Two chains, one on each side of the arm, drive a robot's elbow, and each starts at a small sprocket on a common cross shaft that must turn a 26-tooth sprocket 26/9 times slower, with up to 510 N in the chain. The chain is 05B: 8 mm pitch, 5 mm rollers, 3 mm between its inner plates, which are 7.1 mm high. Measured outward from the shaft's shoulder, the shaft end is 10 mm across, with a 3 × 3 key 20 long whose seat is 1.8 deep, and a circlip at 22 mm; the chain's middle plane is at 20.65, and 120 sprockets a year run greased in a closed case.

The ratio sets nine teeth, and so a pitch diameter of 8 / sin 20° = 23.4 mm. That leaves little metal round a 10 mm shaft with a key, so the part is 42CrMo4, turned from bar, with milled teeth and a broached keyway.

At the pins the chain's plates dip to 23.4 − 7.1 = 16.3 mm diameter. The hub is 15.5, just inside them, and 1.35 mm of steel remains over the middle of the keyway, 1.18 mm at its corners. Between the pins a straight-sided plate would dip to 14.9 mm, so the chain must have waisted plates.

The torque is 510 N × 11.7 mm = 6.0 N·m, or 1.2 kN at the key. Over 17 mm of straight flank, 1.2 mm high in the hub, that is 59 MPa.

The hub fills the whole 22 mm from shoulder to circlip, so it needs no spacer and the full key carries. The teeth are 2.7 mm wide, to enter 3 mm between the plates, and lie flush with the outer end, which puts their middle at 20.65.

The part in build123d (millimetres):

```python
"""Jack sprocket. z = 0 is its outer end; Z points inward, and the shaft's shoulder is at z = 22."""

import math
from functools import cache
from build123d import *

def polar(r, angle, about=(0, 0)):
    return (about[0] + r * math.cos(math.radians(angle)), about[1] + r * math.sin(math.radians(angle)))


KEYS = {10: (3, 3, 1.8), 14: (5, 5, 3), 15: (5, 5, 3), 20: (6, 6, 3.5), 25: (8, 7, 4)}  # DIN 6885 by shaft: width, height, depth of seat
CHAIN_05B = dict(pitch=8, roller=5, inside=3, outside=8.6, plate=7.1, tooth=2.7)  # ISO 606; outside is over the pins
ELBOW_TEETH = (26, 9)
JACK_END = 10
JACK_SPROCKET_W = 22


def outline(*corners):
    """A face through (x, y) corners; a third number rounds that corner."""
    points, ends = [Vector(c[0], c[1]) for c in corners], []
    for k, corner in enumerate(corners):
        here, r = points[k], corner[2] if len(corner) > 2 else 0
        back, on = (points[k - 1] - here).normalized(), (points[(k + 1) % len(points)] - here).normalized()
        half = math.radians(back.get_angle(on)) / 2
        ends.append([here + back * (r / math.tan(half)), here + (back + on).normalized() * (r / math.sin(half) - r), here + on * (r / math.tan(half))] if r else [here])
    return closed(ends)


def closed(runs):
    """A face from points and three-point arcs in turn, joined by straight lines."""
    edges = []
    for before, run in zip([runs[-1], *runs], runs):
        if (Vector(before[-1]) - Vector(run[0])).length > 1e-6:
            edges.append(Edge.make_line(before[-1], run[0]))
        if len(run) == 3:
            edges.append(Edge.make_three_point_arc(*run))
    face = Face(Wire(edges))
    return face if face.normal_at().Z > 0 else -face


def rect(x0, y0, x1, y1, r=0):
    return outline((x0, y0, r), (x1, y0, r), (x1, y1, r), (x0, y1, r))


def disc(d, at=(0, 0)):
    return Face(Wire.make_circle(d / 2, Plane((*at, 0))))


def pitch_radius(chain, teeth):
    return chain["pitch"] / 2 / math.sin(math.pi / teeth)


def sprocket_teeth(chain, teeth):
    """Roller seats with straight flanks, the first seat on +X."""
    seat, runs = 0.51 * chain["roller"], []
    for k in range(teeth):
        at = k * 360 / teeth
        arc = [polar(seat, at + 180 + t, polar(pitch_radius(chain, teeth), at)) for t in (58, 0, -58)]
        runs += [[polar(1.3 * seat, at - 32, arc[0])], arc, [polar(1.3 * seat, at + 32, arc[2])]]
    return closed(runs)


FRONT_VIEW = Plane((0, 0, 0), (1, 0, 0), (0, -1, 0))  # sketch in (x, z)


def pad(sketch, start, end, along="Z", mode=Mode.ADD):
    """Extrudes a sketch between two levels: drawn in (x, y) along Z, (y, z) along X, (x, z) along Y."""
    plane, low = {"Z": (Plane.XY, min(start, end)), "X": (Plane.YZ, min(start, end)), "Y": (FRONT_VIEW, -max(start, end))}[along]
    extrude(plane.offset(low) * sketch, amount=abs(end - start), dir=plane.z_dir, mode=mode)


def pocket(sketch, start, end, along="Z"):
    pad(sketch, start, end, along, Mode.SUBTRACT)


def keyway_top(shaft):
    return shaft / 2 + KEYS[shaft][1] - KEYS[shaft][2] + 0.2


def keyway(shaft, start, end, pair=False):
    pocket(rect(-keyway_top(shaft) * pair, -KEYS[shaft][0] / 2, keyway_top(shaft), KEYS[shaft][0] / 2), start, end)


@cache
def make_jack_sprocket(cut=True):
    with BuildPart() as sprocket:
        pad(sprocket_teeth(CHAIN_05B, ELBOW_TEETH[1]) if cut else disc(28), 0, CHAIN_05B["tooth"])
        pad(disc(15.5), 0, JACK_SPROCKET_W)
        pocket(disc(JACK_END + 0.02), 0, JACK_SPROCKET_W)
        if cut:
            keyway(JACK_END, 0, JACK_SPROCKET_W)
    return sprocket.part


result = make_jack_sprocket()
```
